This is the foot of a floor-mounted robot arm, 400 a year, for a dusty welding shop. Heights are from the floor, positions from the arm's vertical axis. Four M16 anchors hold it on 380 × 216 mm, with 10 mm dowels 234 ahead, and 234 behind and 105 left. A reducer's fixed face, 170 in diameter, sits at height 150, with nine M12 threads and, at the rear, an 8 mm pin on a 128 circle. A 50 mm cable tube passes down its centre, flanged below with four M4 screws on 64. The turret turns above height 208, and with it the reducer's case, up to 250 across, above 156. A stop block under the turret's rim swings round the drum, 160 to 173 from the axis, and reaches down to 180 with its screw heads. In front, a stop bar 25.4 wide stands from height 103 to 206, its back 159.5 from the axis, on two M6 screws. At the rear, 305 back, a connector plate 142 × 116 closes the cable way with six M5 screws. On top of the cable way, 245 back at height 137, sits a battery board under a cap 74 × 100; its side walls take an M10 × 1 air inlet and an M5 earth screw, and a second earth tag sits under the reducer. The reducer's grease leaves by an 8 mm hole under its fixed face, 47 from the axis and 40° to the right of straight back, and an M14 × 1.5 plug in the drum closes it. At the turret's zero, a 6 mm gauge pin passes through its rim into the base, 165 left of the axis. A crash tilts the base with 4.3 kN m, or pushes the bar sideways with 21 kN.

The base must be stiff, and its weight never moves, so I take cast iron, sand cast and milled on its seats. A drum about 315 mm across, with walls of about 10, flares to a round foot of 420. A rectangular plate through the foot carries the anchors, and a toe reaches out for the front dowel. In the worst crash two anchors share 4.3 / 0.216 = 20 kN, so 10 kN each.

The reducer sits in a 4 mm deep pilot on a deck 20 mm thick, screwed from below through the open foot. The nine screws see at most 4 × 4,300 / (9 × 0.128) = 15 kN each, well within an M12's preload.

A rib on the drum's front holds the stop bar in a slot with 0.1 mm play each side, so the slot takes the thrust and not the two screws. The cable way is a box 150 wide, cast in one with the drum and open at the rear. The drum ends at 204, 4 mm under the turret.

The part in FreeCAD (millimetres):

```python
"""Base. J1 is the turret's joint, and its carrier is the reducer's fixed part."""

import FreeCAD as App
import Part
from FreeCAD import Vector
import math

ZERO_PIN = 6  # at each joint's zero, a gauge pin passes through one link into the next
DRAFT = math.tan(math.radians(1.5))  # on cast walls
STOCK = 3  # cast on where a face is machined
LEAD = 0.5  # lead-in chamfer
PRESS = 0.02  # interference of the reducer's pin in its reamed hole
PITCH = {3: 0.5, 4: 0.7, 5: 0.8, 6: 1, 8: 1.25, 10: 1.5, 12: 1.75}
CLEAR = {3: 3.4, 4: 4.5, 5: 5.5, 6: 6.6, 8: 9, 10: 11, 12: 13.5, 16: 18}


class J1_UNIT:  # size 100C
    out = 170
    out_z = 65
    out_pcd = 128
    out_count = 9
    out_screw = 12


PILOT = 4
PIN = (8, 24)
CORD = 2  # O-rings
RING_WIDE, RING_DEEP = 1.4 * CORD, 0.78 * CORD  # their grooves squeeze them by 22 %
FOOT_R, FOOT_H, FOOT_BACK, FOOT_FRONT, FOOT_Y, TOE = 210, 20, -255, 228, 135, 248
ANCHORS = (380, 216)  # M16
DRUM_R, DRUM_TOP, FLARE_R, WAIST_Z, BAND_Z = 157, 204, 190, 150, 180
BASE_WALL = 10
BOX_X, BOX_Y, BOX_LOW, BOX_TOP, BOX_STEP = -305, 75, 12, 134, (-200, 124)
BLOCK_X, BLOCK_Y, BLOCK_Z, RIB_X, RIB_Y = 213, 40, 90, 168, 42
BAR, BAR_X, BAR_LOW, BAR_SCREWS = (12.7, 25.4, 103), 159.5, 103, (7, 21)  # J1 stop bar: sizes, floor of its slot, its lower end, its screws from there
DRAIN_ANGLE, DRAIN_Z, DRAIN_R = 220, 139, 47  # J1 grease outlet: its plug in the drum, and its mouth under the carrier
DRAIN_PLUG = (14, 1.5, 7)
EARTH_R, EARTH_STUD, AIR_INLET = 47, (-268, 36), (-272, 36)  # earth tag under the deck, earth screw on the box's near wall, air inlet on its far wall
EARTH_SEAT = (12, 1.5)  # spot face under the earth screw, left bare: across, deep
J1_ZERO, ZERO_POST = (0, 165), 176  # gauge holes in the turret's rim and in a post on the drum
BASE_DOWELS = [(234, 0), (-234, 105)]
DECK_LOW = 130  # under the J1 carrier's screws
BATTERY_X, BATTERY_Z, BATTERY_CAP = -245, 137, (74, 100, 36)
BOARD_POSTS = (48, 54)
LEAD_HOLE = (14, 39)
J1_SEAT = 215  # reducer case
J1_CARRIER = J1_SEAT - J1_UNIT.out_z
GUARD_D = 50
GUARD_PCD = 64


def circle_of(pcd, count, start=0):
    angles = [math.radians(start + 360 * k / count) for k in range(count)]
    return [(pcd / 2 * math.cos(a), pcd / 2 * math.sin(a)) for a in angles]


def corners(w, h):
    return [(sx * w / 2, sy * h / 2) for sx, sy in ((-1, -1), (1, -1), (1, 1), (-1, 1))]


def oblong(x0, x1, y0, y1, r):
    """The corner discs of a rounded rectangle."""
    return [(x0 + r, y0 + r, r), (x1 - r, y0 + r, r), (x1 - r, y1 - r, r), (x0 + r, y1 - r, r)]


def grown(discs, by):
    return [(x, y, r + by) for x, y, r in discs]


def turned(discs, angle, at=(0, 0)):
    c, s = math.cos(math.radians(angle)), math.sin(math.radians(angle))
    return [(at[0] + x * c - y * s, at[1] + x * s + y * c, r) for x, y, r in discs]


def arcs(discs):
    """Start, middle and end of each arc of a band laid anticlockwise round discs (x, y, r)."""
    ways = [math.atan2(b[1] - a[1], b[0] - a[0]) - math.acos((a[2] - b[2]) / math.dist(a[:2], b[:2])) for a, b in zip(discs, discs[1:] + discs[:1])]
    out = []
    for k, (x, y, r) in enumerate(discs):
        sweep = (ways[k] - ways[k - 1]) % math.tau
        out.append([(x + r * math.cos(a), y + r * math.sin(a)) for a in (ways[k - 1], ways[k - 1] + sweep / 2, ways[k])])
    return out


def outline(discs, z=0, plane=App.Placement()):
    """The face inside that band."""
    if len(discs) == 1:
        x, y, r = discs[0]
        edges = [Part.Circle(Vector(x, y, z), Vector(0, 0, 1), r).toShape()]
    else:
        bends = [[Vector(*p, z) for p in bend] for bend in arcs(discs)]
        edges = []
        for a, b in zip(bends, bends[1:] + bends[:1]):
            edges += [Part.Arc(*a).toShape(), Part.makeLine(a[2], b[0])]
    return Part.Face(Part.Wire(edges)).transformed(plane.toMatrix())


def tapered(levels, rounds=(0, 0)):
    """A solid through levels (z, discs), with its first and last edge rounded."""
    solid = Part.makeLoft([outline(discs, z).OuterWire for z, discs in levels], True, True)
    for (z, _), r in zip((levels[0], levels[-1]), rounds):
        if r:
            solid = solid.makeFillet(r, [e for e in solid.Edges if all(abs(v.Z - z) < 1e-4 for v in e.Vertexes)])
    return solid


def drafted(discs, z0, z1, parting=None, rounds=(0, 0), slope=DRAFT):
    """A cast prism from z0 to z1 that is widest at the parting (z0 if none is given)."""
    heights = [z0, z1] if parting is None else [z0, parting, z1]
    return tapered([(z, grown(discs, -slope * abs(z - heights[-2]))) for z in heights], rounds)


def eased(points):
    """A polygon's corners, with those that carry a third number chamfered by it."""
    out = []
    for before, p, after in zip(points[-1:] + points[:-1], points, points[1:] + points[:1]):
        if len(p) > 2:
            out += [tuple(p[i] + (q[i] - p[i]) * p[2] / math.dist(p[:2], q[:2]) for i in (0, 1)) for q in (before, after)]
        else:
            out.append(p)
    return out


def section(points):
    """Half a section (radius, height), to revolve about Z."""
    corner = [Vector(r, 0, z) for r, z in eased(points)]
    return Part.Face(Part.makePolygon(corner + corner[:1]))


def round_body(points, plane=App.Placement()):
    return section(points).revolve(Vector(0, 0, 0), Vector(0, 0, 1), 360).transformed(plane.toMatrix())


def seat(plane, steps, lead=LEAD):
    """The room of a stepped bore (diameter, depth) under a face, with a lead-in."""
    points, top = [(0, STOCK), (steps[0][0] / 2 + lead, STOCK), (steps[0][0] / 2 + lead, 0)], -lead
    for d, depth in steps:
        points, top = points + [(d / 2, top), (d / 2, -depth)], -depth
    return round_body(points + [(0, top)], plane)


def plane_at(origin, x_dir, z_dir):
    x, z = Vector(*x_dir).normalize(), Vector(*z_dir).normalize()
    return App.Placement(Vector(*origin), App.Rotation(x, z.cross(x), z, "ZXY"))


def facing(way, at, centre=(0, 0)):
    """A plane that looks along +X, -Z and so on, at that coordinate. Its x and y are the other two axes in order; y turns round where the hand demands it."""
    k = "XYZ".index(way[1])
    origin, normal = (*centre[:k], at, *centre[k:]), [0, 0, 0]
    normal[k] = 1 if way[0] == "+" else -1
    return plane_at(origin, (0, 1, 0) if k == 0 else (1, 0, 0), normal)


def holes(face, points, d, depth, pitch=0, through=False, sink=(), on=0):
    """The tools for a pattern of holes under a face; tapped if it has a pitch.

    sink is a counterbore: diameter, how far it reaches above the face.
    on is the depth of a drill that runs on into a chamber or a cross hole.
    """
    r = d / 2
    core = round(d - pitch + 0.01, 1) / 2 if pitch else r
    drilled = on or depth + (0 if through else 3 * pitch)
    if sink:
        profile = [(0, sink[1]), (sink[0] / 2, sink[1]), (sink[0] / 2, 0), (r, 0)]
    else:
        profile = [(0, 1.5), (r, 1.5)]
    profile.append((r, -depth))
    if drilled > depth:
        profile += [(core, -depth), (core, -drilled)]
    profile.append((0, -drilled - (0 if through else 0.6 * core)))
    tool = round_body(profile)
    return [tool.transformed((face * App.Placement(Vector(x, y, 0), App.Rotation())).toMatrix()) for x, y in points]


def tapped(face, points, m, depth, through=False, pitch=0, on=0, sink=()):
    return holes(face, points, m, depth, pitch or PITCH[m], through, sink, on)


def clear(face, points, m, depth):
    return holes(face, points, CLEAR[m], depth, through=True)


def doweled(face, pcd, d, depth, angle=0):
    return holes(face, circle_of(pcd, 1, angle), d, depth, through=True)


def gauged(face, at, depth):
    return holes(face, [at], ZERO_PIN, depth)


def shave(face, discs, height=2 * STOCK):
    """The stock to take off a cast pad."""
    return outline(discs, 0, face).extrude(face.Rotation.multVec(Vector(0, 0, height)))


def polar(r, angle):
    return circle_of(2 * r, 1, angle)[0]


ORIGIN = [(0, 0)]
BATTERY_FOOT = oblong(-BATTERY_CAP[0] / 2, BATTERY_CAP[0] / 2, -BATTERY_CAP[1] / 2, BATTERY_CAP[1] / 2, 12)
BATTERY_SCREWS = [(0, s * (BATTERY_CAP[1] / 2 - 8)) for s in (-1, 1)]
BATTERY_FACE = facing("+Z", BATTERY_Z, (BATTERY_X, 0))
PANEL_Z = (BOX_LOW + BOX_TOP) / 2
PANEL_FACE = facing("-X", BOX_X, (0, PANEL_Z))
PANEL_SCREWS = [(s * (BOX_Y - 11), z) for s in (-1, 1) for z in (-50, 0, 50)]
PANEL_WINDOW = oblong(-55, 55, -50, 50, 8)
DECK_FACE = facing("-Z", DECK_LOW)
DECK_R = J1_UNIT.out_pcd / 2 + 16
CARRIER_FACE = facing("+Z", J1_CARRIER + PILOT)
RING_STEPS = [(GUARD_D + 2 * RING_WIDE, RING_DEEP)]  # for the O-ring that keeps grease from passing the guard tube
BAR_FACE, BAR_PLAY = facing("+X", BAR_X, (0, BAR_LOW)), 0.1
BAR_WAY = oblong(-BAR[1] / 2 - BAR_PLAY, BAR[1] / 2 + BAR_PLAY, -8, WAIST_Z - BAR_LOW + 16, 7)
DRAIN_FACE = plane_at((*polar(DRUM_R + 3, DRAIN_ANGLE), DRAIN_Z), (0, 0, 1), (*polar(1, DRAIN_ANGLE), 0))
GREASE_FACE = plane_at((*polar(DRAIN_R, DRAIN_ANGLE), J1_CARRIER), (*polar(1, DRAIN_ANGLE), 0), (0, 0, 1))


def box_wall(side, at):
    """The drafted near (-1) or far (1) wall of the connector box."""
    return plane_at((at[0], side * (BOX_Y - DRAFT * (at[1] - BOX_LOW)), at[1]), (1, 0, 0), (0, side, DRAFT))


BASE_HOLES = {
    "anchors": clear(facing("+Z", FOOT_H), corners(*ANCHORS), 16, FOOT_H),
    "dowels": holes(facing("+Z", FOOT_H), BASE_DOWELS, 10, FOOT_H, through=True),
    "pin": doweled(DECK_FACE, J1_UNIT.out_pcd, PIN[0] - PRESS, J1_CARRIER - DECK_LOW, 180),
    "carrier": clear(DECK_FACE, circle_of(J1_UNIT.out_pcd, J1_UNIT.out_count), J1_UNIT.out_screw, J1_CARRIER - DECK_LOW),
    "guard": tapped(DECK_FACE, circle_of(GUARD_PCD, 4, 45), 4, 10),
    "panel": tapped(PANEL_FACE, PANEL_SCREWS, 5, 10),
    "cap": tapped(BATTERY_FACE, BATTERY_SCREWS, 4, 13, True),
    "board": tapped(BATTERY_FACE, corners(*BOARD_POSTS), 3, 13, True),
    "lead": holes(BATTERY_FACE, [LEAD_HOLE], 10, 13, through=True),
    "bar": tapped(BAR_FACE, [(0, z) for z in BAR_SCREWS], 6, 14, True),
    "J1 drain": tapped(DRAIN_FACE, ORIGIN, DRAIN_PLUG[0], 12, pitch=DRAIN_PLUG[1], on=DRUM_R + 3 - DRAIN_R),
    "grease way": holes(GREASE_FACE, ORIGIN, 8, J1_CARRIER - DRAIN_Z, on=J1_CARRIER - DRAIN_Z),
    "earth": tapped(DECK_FACE, [(-EARTH_R, 0)], 5, 9),
    "earth stud": tapped(facing("-Y", box_wall(-1, EARTH_STUD).Base.y + EARTH_SEAT[1], EARTH_STUD), ORIGIN, 5, BASE_WALL + 1, True,
                         sink=(EARTH_SEAT[0], EARTH_SEAT[1] + 0.5)),
    "air": tapped(box_wall(1, AIR_INLET), ORIGIN, 10, BASE_WALL + 2, True, 1),
    "zero": gauged(facing("+Z", ZERO_POST), J1_ZERO, 12),
}


def base_body():
    """The casting's outside, with its stock."""
    box = drafted(oblong(BOX_X - 30, -DRUM_R + 30, -BOX_Y, BOX_Y, 14), BOX_LOW, BOX_TOP, rounds=(0, 8))
    ramp, low = BOX_STEP[0] - 6, BOX_STEP[1] - 9  # the connector box steps down toward the drum
    step = [(ramp, BOX_TOP), (ramp + 26, low), (0, low), (0, BOX_TOP + 1), (ramp, BOX_TOP + 1), (ramp, BOX_TOP)]
    step = Part.Face(Part.makePolygon([Vector(x, BOX_Y + 1, z) for x, z in step]))
    box = box.cut(step.extrude(Vector(0, -2 * BOX_Y - 2, 0)))

    # flared drum, with the well for the reducer
    points = [(DRUM_R + 2.5, WAIST_Z), (DRUM_R + 1.5, WAIST_Z + 1), (DRUM_R + 0.9, BAND_Z), (DRUM_R, BAND_Z + 1), (DRUM_R - 0.6, DRUM_TOP), (DRUM_R - 11, DRUM_TOP),
              (DRUM_R - 13, J1_CARRIER + 4), (DRUM_R - 19, J1_CARRIER - 2), (J1_UNIT.out / 2 + 16, J1_CARRIER - 2), (J1_UNIT.out / 2 + 10, J1_CARRIER + PILOT + STOCK),
              (0, J1_CARRIER + PILOT + STOCK), (0, BOX_LOW), (FLARE_R + 4, BOX_LOW)]
    points = [Vector(r, 0, z) for r, z in points]
    edges = [Part.makeLine(a, b) for a, b in zip(points, points[1:])]
    edges.append(Part.Arc(points[-1], Vector(DRUM_R + 13, 0, 80), points[0]).toShape())
    drum = Part.Face(Part.Wire(edges)).revolve(Vector(0, 0, 0), Vector(0, 0, 1), 360)

    foot = drafted([(0, 0, FOOT_R)], -STOCK, FOOT_H - 1, BOX_LOW, rounds=(0, 3))
    body = foot.multiFuse([
        drafted(oblong(FOOT_BACK, FOOT_FRONT, -FOOT_Y, FOOT_Y, 14), -STOCK, FOOT_H, BOX_LOW, rounds=(0, 3)),
        drafted(oblong(FOOT_R - 20, TOE, -18, 18, 10), -STOCK, FOOT_H, BOX_LOW, rounds=(0, 3)),  # toe for the locating dowel
        drum,
        box,
        drafted(oblong(BOX_STEP[0] - 40, -DRUM_R + 30, 0.3 - BOX_Y, BOX_Y - 0.3, 14), BOX_LOW + 1, BOX_STEP[1], rounds=(0, 8)),
        drafted(turned(grown(BATTERY_FOOT, 2), 0, (BATTERY_X, 0)), BOX_TOP - 2, BATTERY_Z + STOCK),
        drafted(oblong(DRUM_R - 5, BLOCK_X, -BLOCK_Y, BLOCK_Y, 10), BOX_LOW + 1, BLOCK_Z, rounds=(0, 5)),  # front block
        drafted(oblong(DRUM_R - 12, RIB_X, -RIB_Y, RIB_Y, 5), WAIST_Z + 3, FOOT_H + 2, slope=-DRAFT),  # rib that holds the stop bar
        drafted([(0, DRUM_R - 4, 9), (*J1_ZERO, 8)], ZERO_POST, FOOT_H + 2, slope=-DRAFT),
    ])
    return body.removeSplitter()


def base_room():
    room = round_body([(0, -STOCK), (FLARE_R - BASE_WALL - 2, -STOCK), (FLARE_R - BASE_WALL - 3, FOOT_H), (DRUM_R + 2, 80), (DRUM_R - 8, DECK_LOW + 4, 8), (0, DECK_LOW + 4)])
    spaces = [outline(PANEL_WINDOW, 8, PANEL_FACE).extrude(Vector(26, 0, 0))]
    for top, end in ((BOX_TOP, BOX_STEP[0] - BASE_WALL), (BOX_STEP[1], -DRUM_R + 38)):
        profile = oblong(-BOX_Y + BASE_WALL + 2, BOX_Y - BASE_WALL - 2, BOX_LOW + BASE_WALL, top - BASE_WALL, 6)
        spaces.append(outline(profile, 0, facing("+X", BOX_X + 16)).extrude(Vector(end - BOX_X - 16, 0, 0)))
    deck = Part.makeCone(DECK_R, DECK_R + 7, STOCK + 4, Vector(0, 0, DECK_LOW - STOCK), Vector(0, 0, 1))
    return room.multiFuse(spaces).cut([
        deck.rotated(Vector(0, 0, 0), Vector(0, 0, 1), DRAIN_ANGLE),
        outline(turned(oblong(DECK_R - 6, DRUM_R + 5, -10, 10, 4), DRAIN_ANGLE), DECK_LOW - STOCK).extrude(Vector(0, 0, 10)),  # rib round the grease way
        outline(oblong(BAR_X - 13, BAR_X + 10, -20, 20, 6), BAR_LOW - 16).extrude(Vector(0, 0, 50)),  # behind the stop bar's slot
    ]).removeSplitter()


base = base_body().cut(base_room())
base = base.common(Part.makeBox(600, 500, 250, Vector(BOX_X, -250, 0)))
for tool in (
    shave(BATTERY_FACE, grown(BATTERY_FOOT, 4)),
    shave(CARRIER_FACE, [(0, 0, J1_UNIT.out / 2 + 16)]),
    shave(DECK_FACE, [(0, 0, DECK_R + 7)]),
    seat(CARRIER_FACE, [(J1_UNIT.out, PILOT), (GUARD_D, J1_CARRIER + PILOT - DECK_LOW)]),
    shave(facing("-Z", DECK_LOW + RING_DEEP), [(0, 0, RING_STEPS[0][0] / 2)]),
    shave(BAR_FACE, BAR_WAY, 12),
):
    base = base.cut(tool)
base = base.cut([tool for tools in BASE_HOLES.values() for tool in tools])

result = base.removeSplitter()
Part.show(result)
```
